Inside a robot's base, twelve motor leads must be clamped just behind their plugs, so that a tug doesn't reach the contacts. The support hangs on the inner face of the upright connector plate (the datum), which offers two M4 threads 50 mm apart on a level line. The bought clamp has an 82 × 22 mm foot with two M5 screws 66 mm apart; its middle stands 98 mm from the plate and its foot 24 mm below the thread line. The connectors' inserts leave 86 mm between them. Everything goes in with the plate through an opening whose lower edge is 31 mm below the thread line. Allow for a 100 N pull at the clamp. 300 a year, in a dry but dusty box.

The clamp needs a level shelf and the plate an upright leg, so one bent angle does both. It is laser-cut from 4 mm S235, bent once and zinc plated.

Below the clamp's foot there are only 7 mm to the opening's edge. The sheet takes 4 and the heads of the clinch nuts 2, and the screws' ends use the last 1, so the plate goes in slightly raised. The nuts sit in two 6.4 mm holes, so nobody has to hold a nut inside the base.

At 82 mm the bracket is as wide as the clamp's foot and passes between the inserts with 2 mm a side. The shelf reaches 110 mm, to the clamp's far edge and 1 mm more. A 100 N pull bends it at the leg by 100 × 94 = 9,400 N mm; over 82 × 4² / 6 = 219 mm³ that is 43 MPa, far below yield. The bend has a 4 mm inner radius, and the leg's two 4.5 mm holes lie well above it.

The part in CadQuery (millimetres):

```python
"""Base bracket."""

import cadquery as cq

CLEARANCE = {3: 3.4, 4: 4.5, 5: 5.5, 6: 6.6, 8: 9, 10: 11, 16: 18}

CLINCH_D = 6.4
BASE_SHELF = 110
BASE_LEG = (-41, 41, 40)
BASE_LEG_SPOTS = [(25, 28), (-25, 28)]
HOLDER_SCREWS = [(33, 0), (-33, 0)]
BRACKET_SHEET, BRACKET_BEND = 4, 4
HOLDER_EDGE = 12  # from the shelf's edge to the holder's middle


def shelf_spots(reach):
    return [(x, HOLDER_EDGE - reach) for x, _ in HOLDER_SCREWS]


def conduit_bracket(start, end, height, spots, m, reach):
    """The shelf lies on z = 0 and reaches toward -y; the leg rises on the wall y = 0."""
    sheet, bend = BRACKET_SHEET, BRACKET_BEND
    outer = bend + sheet
    bracket = (
        cq.Workplane("YZ", origin=(start, 0, 0))
        .moveTo(0, height)
        .lineTo(0, outer)
        .tangentArcPoint((-outer, 0), relative=False)
        .lineTo(-reach, 0)
        .lineTo(-reach, sheet)
        .lineTo(-outer, sheet)
        .tangentArcPoint((-sheet, outer), relative=False)
        .lineTo(-sheet, height)
        .close()
        .extrude(end - start)
        .edges("|Z and <Y")
        .fillet(3)
        .edges("|Y and >Z")
        .fillet(3)
    )
    leg_holes = cq.Workplane("XZ").pushPoints(spots).circle(CLEARANCE[m] / 2).extrude(sheet)
    shelf_holes = cq.Workplane("XY").pushPoints(shelf_spots(reach)).circle(CLINCH_D / 2).extrude(sheet)
    return bracket.cut(leg_holes).cut(shelf_holes)


result = conduit_bracket(*BASE_LEG, BASE_LEG_SPOTS, 4, BASE_SHELF)
```
